A 3.7 kg foam drone is launched by a bungee hooked under its nose. Design the piece that takes the pull and lets the ring go.

Measured with x aft from the nose and z up from the ground on which the aircraft rests:

- The bungee ends in a ring of 5 mm wire and pulls forward with up to 200 N, at x 171, z 9, on the centreline.
- The ring must drop off unaided when the aircraft overtakes it, but stay on while the line hangs slack before launch.
- The belly foam (40 g/L) has its underside at z 5 to 8. From x 145 aft, a plywood battery tray lies on top of it at z 40.
- Free length in the foam: x 90 to 210. The foam can be slotted and recessed to suit.
- Nothing may touch the ground line, since the aircraft slides on its belly in grass and dust.
- No edge may fray the line.
- Yearly need: 1,000.

Foam cannot take 200 N at a point, so the hook is the lower edge of a keel plate that spreads the pull. The plate is 94 mm long and reaches from the throat up to the tray. Four 12 mm holes let the glue key through. The two bonded faces leave 2 x (94 x 28 - 452) = 4,360 mm², so the bond sees 0.05 MPa.

A flat profile needs no tool when it is laser-cut from 3 mm aluminium 6061-T6. Tumbling rounds its edges for the ring, and anodising prepares it for glue.

The throat is 6 mm high for the 5 mm wire and opens aft. Under tension the ring sits at its closed front end, where it bears with 200 / (5 x 3) = 13 MPa. When the pull reverses, it slides out. As the throat lies higher than the belly's underside, the foam needs a recess around it for the ring: x 164 to 210, 28 mm wide, up to z 12, with walls that flare toward the belly. A barb 4.5 mm deep under the throat holds the slack ring up. Its foot stays 1.5 mm above the ground line, and its leading side slopes.

CAD program (OpenSCAD, mm):

```openscad
// Tow hook. A keel plate, drawn lying on its side. Its throat opens aft, so that the bungee's ring drops off as the aircraft overtakes it.

$fn = 96;

chin_z = 8;
// the bungee's hook: its throat, and the barb's length and depth
hook_x = 174;
hook_z = 9;
hook_r = 3;
barb = 11;
deep = 4.5;
hook_t = 3;
front = 110;
rear = 204;
front_tray_z = 40;

roof = hook_z + hook_r;
foot = hook_z - hook_r - deep;
corner_r = 1.5;
key_r = 6;
key_pitch = 22;
eps = 0.01;

module throat() {
    hull()
        for (x = [hook_x, hook_x + barb])
            translate([x, hook_z]) circle(hook_r);
}

module outline() {
    offset(r = corner_r) offset(delta = -corner_r)
        difference() {
            polygon([
                [front, chin_z], [hook_x - 20, chin_z], [hook_x - 8, foot], [hook_x + barb, foot],
                [hook_x + barb, roof], [rear, roof], [rear, front_tray_z], [front, front_tray_z]
            ]);
            throat();
        }
}

difference() {
    linear_extrude(hook_t) outline();

    // the glue keys through
    for (i = [-1.5 : 1.5])
        translate([(front + rear) / 2 + i * key_pitch, (roof + front_tray_z) / 2, -eps])
            cylinder(r = key_r, h = hook_t + 2 * eps);
}
```
